- Feeds five hydraulic directional valves on the back of a press from one pump line and one tank line.
- Valves: ISO 4401-03 pattern, 48 mm wide, in one upright row, their coils pointing sideways.
- Oil: 138 bar, up to 60 L/min, one valve at a time.
- Lines leave sideways. The pump line, the tank line and the lines of the third and fourth valves from the bottom need G 1/2 ports. The other valves' lines need G 3/8.
- It stands on a flat steel plate 15 mm thick, which can be tapped anywhere. Room on the plate is 350 mm high and 128 mm wide, between two hose slots.
- It must be possible to clean every passage.
- Twelve a year.

At twelve a year I mill one S355 block, 335 × 119.4 × 74.7 mm, and drill all its passages. The valves stand 58 mm apart, which leaves 10 mm between them.

Pump and tank each get a gallery along the block. It is 15.25 mm in diameter, so 60 L/min flows at 5.5 m/s. Each is drilled from both ends, which are threaded G 3/8 for plugs, so a brush can pass right through. The galleries are 24 mm apart, with 8.75 mm of steel between them.

The valve pattern has its pump and tank ports on one centre line, but the galleries lie either side of it. The ways down therefore lean by 10°, each towards its own gallery. The work ports turn sideways at 20 mm depth, above the galleries, with about 5 mm of steel between.

Four countersunk M8 screws hold the block. They sit between valves and finish below the ground face.

The part in CadQuery (millimetres):

```python
"""Manifold. Five ISO 4401-03 stations along x, which runs up from the block's bottom end; z points out from the plate. The pump and tank ways lean, each to its own gallery."""

import math
import cadquery as cq

SIDES = (-1, 1)  # right, left, as one faces the valves
PITCH = {4: 0.7, 5: 0.8, 6: 1, 8: 1.25, 10: 1.5, 12: 1.75, 16: 2, 20: 2.5, 24: 3}
CORE = {4: 3.3, 5: 4.2, 6: 5, 8: 6.8, 10: 8.5, 12: 10.2, 16: 14, 20: 17.5, 24: 21}
CLEAR = {4: 4.5, 5: 5.5, 6: 6.6, 8: 9, 10: 11, 12: 13.5, 16: 17.5, 20: 22, 24: 25}
FLAT_HEAD, SUNK = {8: (17.92, 5), 20: (40.32, 12)}, 0.2  # ISO 10642: head, key
BRANCH = dict(d=16.662, core=15.25, deep=15, bore=9)  # G 3/8 oil port, ISO 1179
TRUNK = dict(d=20.955, core=19, deep=17, bore=12)  # G 1/2, for the lines of 35 to 60 L/min
GRIND = 0.3
DRILL_POINT = 118
MANIFOLD_L = 335
MANIFOLD_W = 120 - 2 * GRIND
MANIFOLD_T = 75
STATION_FIRST, STATION_PITCH, SUPPLY_AT = 70, 58, 22
STATION_PORTS = (BRANCH, BRANCH, TRUNK, TRUNK, BRANCH)  # from the bottom valve up
VALVE_SCREWS = [(-15.5, -21.5), (-16.25, 19), (16.25, 19), (15.5, -21.5)]  # ISO 4401-03
VALVE_P, VALVE_A, VALVE_B, VALVE_WAY = 10.4, -8.8, 8.7, 7.5  # ISO 4401-03
WORK_DEPTH, GALLERY_DEPTH, GALLERY_Y, WAY_LEAN, PORT_RUN, OIL_WAY = 20, 37, 12, 10, 34, BRANCH["bore"]
MANIFOLD_SCREW_Y = 46
STATIONS = [STATION_FIRST + k * STATION_PITCH for k in range(5)]
MANIFOLD_SCREWS = [(x + STATION_PITCH / 2, side * MANIFOLD_SCREW_Y) for x in (STATIONS[0], STATIONS[3]) for side in SIDES]


def drill_tip(d):
    return d / 2 / math.tan(math.radians(DRILL_POINT / 2))


def turned(section):
    """A solid of revolution about z, from points (diameter, z)."""
    points = [(d / 2, z) for d, z in section]
    return cq.Workplane("XZ").polyline(points).close().revolve(360, (0, 0, 0), (0, 1, 0)).val()


def pointed(d, depth, top=0):
    return turned([(0, top), (d, top), (d, -depth), (0, -depth - drill_tip(d))])


def oil_port(port, depth):
    d, core, deep = port["d"], port["core"], port["deep"]
    return turned([(0, 0), (d, 0), (d, -deep), (core, -deep), (core, -depth), (0, -depth - drill_tip(core))])


def face(at, out):
    return cq.Plane(origin=at, normal=out).location


LEAN = math.radians(WAY_LEAN)
MANIFOLD_TOP = MANIFOLD_T - GRIND
SUPPLY_PORTS = [(SUPPLY_AT, side, GALLERY_DEPTH, TRUNK) for side in SIDES]  # pump, tank
WORK_PORTS = [(x, side, WORK_DEPTH, port) for x, port in zip(STATIONS, STATION_PORTS) for side in SIDES]
SIDE_WAYS = [(SUPPLY_PORTS, TRUNK["bore"], MANIFOLD_W / 2 - GALLERY_Y), (WORK_PORTS, OIL_WAY, MANIFOLD_W / 2 - VALVE_B + 1)]

block = cq.Workplane("XY").box(MANIFOLD_L, MANIFOLD_W, MANIFOLD_TOP, centered=(False, True, False))

# galleries, with an oil port at each end
galleries = [(side * GALLERY_Y, MANIFOLD_TOP - GALLERY_DEPTH) for side in SIDES]
block = block.cut(cq.Workplane("YZ").pushPoints(galleries).circle(BRANCH["core"] / 2).extrude(MANIFOLD_L))
for x in (0, MANIFOLD_L - BRANCH["deep"]):
    block = block.cut(
        cq.Workplane("YZ", origin=(x, 0, 0)).pushPoints(galleries).circle(BRANCH["d"] / 2).extrude(BRANCH["deep"])
    )

# valve ways
leaning_way = pointed(VALVE_WAY, GALLERY_DEPTH, top=1)
work_way = pointed(VALVE_WAY, WORK_DEPTH)
for x in STATIONS:
    for side in SIDES:
        out = (0, -side * math.sin(LEAN), math.cos(LEAN))
        block = block.cut(leaning_way.moved(face((x - side * VALVE_P, 0, MANIFOLD_TOP), out)))
    for y in (VALVE_A, VALVE_B):
        block = block.cut(work_way.moved(cq.Location((x, y, MANIFOLD_TOP))))

# side ports
for ports, bore, run in SIDE_WAYS:
    for x, side, depth, port in ports:
        place = face((x, side * MANIFOLD_W / 2, MANIFOLD_TOP - depth), (0, side, 0))
        block = block.cut(oil_port(port, PORT_RUN).moved(place))
        block = block.cut(pointed(bore, run).moved(place))

# screws
top = cq.Workplane("XY", origin=(0, 0, MANIFOLD_TOP))
valve_screws = [(x + dx, y) for x in STATIONS for dx, y in VALVE_SCREWS]
block = block.copyWorkplane(top).pushPoints(valve_screws).hole(5, 10)
block = block.copyWorkplane(top).pushPoints(valve_screws).hole(CORE[5], 10 + 3 * PITCH[5])
block = block.copyWorkplane(top).pushPoints(MANIFOLD_SCREWS).cskHole(CLEAR[8], FLAT_HEAD[8][0] + 2 * SUNK, 90)

result = block
```
